A reel of film, 305 mm wide and up to 80 kg, rests on two level prongs and is slid on and off them all day. Each prong stands in a steel boss with a 20 mm bore, 62 mm long, and an M8 screw with a washer draws it in from the back. The reel starts 8 mm in front of the boss and presses on the prong with 521 N, centred 160 mm out. A plastic tip with an M10 thread, 27 mm deep, closes the free end. Plan for 600 prongs a year.

A rubbing cantilever needs strength at its root and a hard skin. C45 bright bar, 22 mm across and hard chromed, gives both, and only its ends need turning.

The root is turned down to 19.96 mm for the boss. With the reel home its bending stress is 521 × 160 / 781 mm³ = 107 MPa. As the reel is slid on or off, its weight can bear on the free end, 450 mm out, and the stress then rises to 521 × 450 / 781 mm³ = 300 MPa. Cold-drawn C45 yields at about 410 MPa, so the root holds such a load now and then, with room for light bumps only; the bar must be ordered cold drawn. The step's sharp corner about doubles the stress, and 300 MPa with every reel would crack the root in time. The arm lifts only a reel that is home, and each reel must be set down before the prongs are drawn out from under it. The 1 mm step makes a shoulder against the boss's face. The root is 61.5 mm long, 0.5 mm less than the boss, so the washer bears on the boss and the screw pulls that shoulder tight. The M8 thread in its end is 18 mm deep.

In front of the boss 450 mm stands free, so 137 mm remains beyond the reel as it is slid home. With the reel home the far end sinks by about 1 mm; with the weight on that end it sinks by 521 × 450³ / (3 × 210,000 × 11,500) = 6.6 mm. An M10 thread with a 7.8 mm relief lets the tip screw up against the bar's end.

The part in build123d (millimetres):

```python
"""Prong."""

from collections import namedtuple
from build123d import *

pin_play = 0.04
G18, G14, G38 = 9.73, 13.16, 16.66
pitches = {4: 0.7, 5: 0.8, 6: 1, 8: 1.25, 10: 1.5, 12: 1.75, 16: 2, 20: 2.5, G18: 0.907, G14: 1.337, G38: 1.337}
tap_drills = {4: 3.3, 5: 4.2, 6: 5, 8: 6.8, 10: 8.5, 12: 10.2, 16: 14, 20: 17.5, G18: 8.8, G14: 11.8, G38: 15}
prong_boss_l = 62
prong_d = 22
prong_seat_d = 20
prong_l = 450
tip_thread_l = 23
UP = (0, 0, 1)
DOWN = (0, 0, -1)
STANDING = (Align.CENTER, Align.CENTER, Align.MIN)
Drilling = namedtuple("Drilling", "at way d depth kind blind sink")


def holes(points, d, depth, kind="plain", way=DOWN, blind=False, sink=0):
    """Holes of one size. kind: plain, tap, ream, bore or flat (flat-bottomed); sink: a countersink's diameter."""
    return [Drilling(tuple(at), tuple(way), d, depth, kind, blind, sink) for at in points]


def drill_size(hole):
    """Diameter of a hole's drill, and the depth of its full diameter."""
    if hole.kind == "tap":
        return tap_drills[hole.d], hole.depth + 3 * pitches[hole.d] * hole.blind
    if hole.kind == "ream" and hole.blind:
        return hole.d - 0.5, hole.depth + 2
    return hole.d, hole.depth


def drill(table):
    """Cuts a table of holes out of the part in work."""
    for hole in table:
        d, depth = drill_size(hole)
        with Locations(Plane(hole.at, z_dir=hole.way)):
            Cylinder(hole.d / 2, hole.depth, align=STANDING, mode=Mode.SUBTRACT)
            if hole.sink:
                Cone(hole.sink / 2, 0, hole.sink / 2, align=STANDING, mode=Mode.SUBTRACT)
            if hole.blind and hole.kind != "flat":
                Cylinder(d / 2, depth, align=STANDING, mode=Mode.SUBTRACT)
                with Locations((0, 0, depth)):
                    Cone(d / 2, 0, 0.3 * d, align=STANDING, mode=Mode.SUBTRACT)


def stepped(steps, edge):
    """Corners (r, z) of steps (d, length) or cones (d, d, length) from z = 0, with both ends chamfered."""
    points, z = [], 0
    for *ds, length in steps:
        points += [p for p in ((ds[0] / 2, z), (ds[-1] / 2, z + length)) if p not in points]
        z += length
    if edge and len(steps[0]) == 2 and steps[0][0]:
        points[:1] = [(points[0][0] - edge, 0), (points[0][0], abs(edge))]
    if edge and len(steps[-1]) == 2 and steps[-1][0]:
        points[-1:] = [(points[-1][0], z - abs(edge)), (points[-1][0] - edge, z)]
    return points


def turned(outside, inside=None, edge=0.5, z=0):
    """Revolves stepped outside and inside diameters about z."""
    inside = inside or [(0, sum(step[-1] for step in outside))]
    with BuildSketch(Plane.XZ) as half:
        Polygon(*[(r, z + h) for r, h in stepped(outside, edge) + stepped(inside, -edge)[::-1]], align=None)
    revolve(half.sketch, Axis.Z)


link_tap = (8, 18)
prong_holes = holes([(0, 0, 0.5 - prong_boss_l)], *link_tap, "tap", UP, blind=True)

with BuildPart() as p:
    turned([(prong_seat_d - pin_play, prong_boss_l - 0.5), (prong_d, prong_l), (7.8, 3), (10, tip_thread_l - 3)], edge=1, z=0.5 - prong_boss_l)
    drill(prong_holes)

result = p.part
```
